- Datum: the rear face of a crossed roller bearing's inner ring, 60 mm bore, 8 mm wide. Heights run toward the robot's limb. The bearing's seal starts outside 63.6 mm.
- Job: carry three planet gears and pass their torque to the limb.
- Planets: 25.6 mm across, at radius 21.6 mm and 60°, 180° and 300°. With washers and play they fill 0 to -11.3 mm. Their pins have 6 mm ends, held here and in a back plate behind the planets.
- The sun between them is 20.8 mm across, and thrusts on a 15 × 0.5 mm bronze washer.
- A centre tube has an 11 mm seat and, from 6.5 mm, a 13 mm collar.
- Limb: nine M5 bolts at radius 25.5 mm, at 0°, 120° and 240° and 17.5° to each side, through a flange seated at 7.5 mm.
- Flange: held by six M3 screws, set in thread locker, at radius 17 mm, at 30° and every 60° from there; placed by three 3 mm dowels at radius 10 mm, at 0°, 120° and 240°.
- Back plate: seated at -11.3 mm; held by six M2.5 screws at radius 20.3 mm, 15° to each side of 0°, 120° and 240°; placed by three 4 mm dowels at radius 17 mm, at 0°, 120° and 240°.
- Peak load: 176 N m, or 2.72 kN a pin; 150 N m of tilt.
- Grease behind must not reach the limb's side. 1,500 a year.

Torque enters at three pins and leaves at nine bolts, all within a 60 mm bearing. One piece of 7075-T6 does both. The bearing seat and the tube's bore are turned in one chucking; then three planet rooms of 13.5 mm radius are milled, 0.7 mm clear of the teeth. What remains between them is three posts, which carry the back plate.

The posts stand where the limb's bolts are. The disc is only 7.5 mm thick, but the M5 threads run 12 mm deep into the posts. Their drillings stop at 14 mm of the 18.8 mm height, so no grease gets out through them. The flange's six M3 holes do open into the planet rooms, so their screws must be set in thread locker, which seals the threads. The pins and the tube close their own holes with a press fit. At the peak each bolt's share is 176 / 9 / 0.0255 = 767 N.

The bearing seat is 59.98 mm: a slip fit when cold, and a light press as the aluminium warms. On the three posts a 63.6 mm shoulder supports the inner ring without touching its seal. Pin and post dowel holes are reamed in one set-up, so that the back plate lines up.

The part in CadQuery (millimetres):

```python
"""Output carrier. z = 0 is the rear end of the posts, 11.3 mm behind the rear face of the bearing's inner ring; z runs toward the limb.
The heights named below count from the rear of the whole product, where that face lies at 59.5 (MAIN_BEARING_Z)."""

from math import cos, radians, sin
import cadquery as cq


class Turned:
    """A turned blank. base: the height of its underside in the product, which is the piece's own z = 0.
    outside, inside: its steps from below, each (diameter, up to height) or (diameter, up to height, lower chamfer, upper chamfer);
    a negative chamfer fills an inside corner."""

    def __init__(self, base, outside, inside):
        self.base = base
        self.outside = outside
        self.inside = inside


EDGE, SEAM = 0.3, 0.15  # chamfers: edges and flange dowel holes; pin and post dowel holes
PRESS = 0.02
PILOT = 0.1
PIN_PRESS = 0.01
END_PLAY = 0.2
SHIM_T = 0.3
PITCH = {2: 0.4, 2.5: 0.45, 3: 0.5, 5: 0.8}  # ISO 261 coarse threads
MAIN_BEARING_Z, FLANGE_Z = 59.5, 67
MAIN_BEARING = (60, 76, 8)
INNER_SHOULDER = 63.6
SUN_WASHER = (10, 15, 0.5)
WASHER_RECESS = 0.3
LINK_R = 25.5
LINK_STEP = 17.5
POST_ANGLES, PLANET_ANGLES = range(0, 360, 120), range(60, 360, 120)
LINK_ANGLES = [a + k * LINK_STEP for a in POST_ANGLES for k in (-1, 0, 1)]
FLANGE_SCREW_R, FLANGE_SCREW_ANGLES = 17, range(30, 360, 60)
DOWEL_R = 10
DOWEL_D = 3
DOWEL_Z = 63
LINK_TAP = 12
LINK_DRILL = 14
OUTPUT_MODULE = 0.8
OUTPUT_TEETH = (24, 30, 84)
OUTPUT_WIDTH = 10.5
OUTPUT_PIN_R = OUTPUT_MODULE * sum(OUTPUT_TEETH[:2]) / 2
OUTPUT_PIN_END_D = 6
POST_Z = MAIN_BEARING_Z - OUTPUT_WIDTH - 2 * SHIM_T - END_PLAY
CARRIER_TOP = FLANGE_Z
PLANET_ROOM_R = 13.5
SUN_ROOM_D = 22
BACK_SCREW_R, BACK_TAP, BACK_DRILL = 20.3, 6.5, 8
BACK_SCREW_ANGLES = [a + side * 15 for a in POST_ANGLES for side in (-1, 1)]
POST_DOWEL_D, POST_DOWEL_L, POST_DOWEL_OUT = 4, 8, 2.3
POST_DOWEL_R = SUN_ROOM_D / 2 + 1.5 * POST_DOWEL_D
POST_DOWEL_HOLE = POST_DOWEL_L - POST_DOWEL_OUT
TUBE_SEAT_D = 11
COLLAR_D = 13
COLLAR_Z = 66
OUTPUT_CARRIER = Turned(POST_Z, [(INNER_SHOULDER, MAIN_BEARING_Z, EDGE, 0), (MAIN_BEARING[0] - PRESS, CARRIER_TOP)],
                        [(SUN_ROOM_D, MAIN_BEARING_Z), (SUN_WASHER[1] + PILOT, MAIN_BEARING_Z + WASHER_RECESS, 0, 0), (TUBE_SEAT_D, COLLAR_Z), (COLLAR_D + 0.4, CARRIER_TOP)])


def polar(r, angle):
    return r * cos(radians(angle)), r * sin(radians(angle))


def circle_of(r, angles):
    return [polar(r, a) for a in angles]


def level(piece, height, down=False):
    """The workplane at a height of the product, in the piece's own coordinates."""
    return cq.Workplane(cq.Plane((0, 0, height - piece.base), (1, 0, 0), (0, 0, -1 if down else 1)))


def contour(piece, inner=False):
    """(radius, z) along the outside or the bore of a blank, from below, with every outer corner chamfered."""
    steps, into = (piece.inside, 1) if inner else (piece.outside, -1)
    points, low = [], 0
    for k, (d, height, *given) in enumerate(steps):
        r, high = d / 2, height - piece.base
        rises = [into * (steps[n][0] - d) / 2 if 0 <= n < len(steps) else 1 for n in (k - 1, k + 1)]
        below, above = given or [max(0, min(EDGE, 0.6 * rise, 0.4 * (high - low))) for rise in rises]
        points += [(r + into * below, low), (r, low + abs(below))] if below else [(r, low)]
        points += [(r, high - abs(above)), (r + into * above, high)] if above else [(r, high)]
        low = high
    return points


def section(piece):
    return cq.Workplane("XZ").polyline(contour(piece) + contour(piece, inner=True)[::-1]).close()


planet_rooms = (
    cq.Workplane("XY")
    .pushPoints(circle_of(OUTPUT_PIN_R, PLANET_ANGLES))
    .circle(PLANET_ROOM_R)
    .extrude(MAIN_BEARING_Z - POST_Z)
)

carrier = section(OUTPUT_CARRIER).revolve(360, (0, 0), (0, 1)).cut(planet_rooms)

carrier = (
    carrier.copyWorkplane(level(OUTPUT_CARRIER, MAIN_BEARING_Z, down=True))
    .pushPoints(circle_of(OUTPUT_PIN_R, PLANET_ANGLES))
    .cskHole(OUTPUT_PIN_END_D - PRESS, OUTPUT_PIN_END_D + 2 * SEAM, 90)
)

carrier = (
    carrier.copyWorkplane(level(OUTPUT_CARRIER, CARRIER_TOP))
    .pushPoints(circle_of(DOWEL_R, POST_ANGLES))
    .cskHole(DOWEL_D - PIN_PRESS, DOWEL_D + 2 * EDGE, 90, CARRIER_TOP - DOWEL_Z)
    .pushPoints(circle_of(FLANGE_SCREW_R, FLANGE_SCREW_ANGLES))
    .hole(3)
    # M5 for the limb's bolts; blind, to keep the grease in
    .pushPoints(circle_of(LINK_R, LINK_ANGLES))
    .hole(5, LINK_TAP)
    .pushPoints(circle_of(LINK_R, LINK_ANGLES))
    .hole(5 - PITCH[5], LINK_DRILL)
)

carrier = (
    carrier.copyWorkplane(level(OUTPUT_CARRIER, POST_Z, down=True))
    .pushPoints(circle_of(BACK_SCREW_R, BACK_SCREW_ANGLES))
    .hole(2.5, BACK_TAP)
    .pushPoints(circle_of(BACK_SCREW_R, BACK_SCREW_ANGLES))
    .hole(2.5 - PITCH[2.5], BACK_DRILL)
    .pushPoints(circle_of(POST_DOWEL_R, POST_ANGLES))
    .cskHole(POST_DOWEL_D - PIN_PRESS, POST_DOWEL_D + 2 * SEAM, 90, POST_DOWEL_HOLE)
)

result = carrier
```
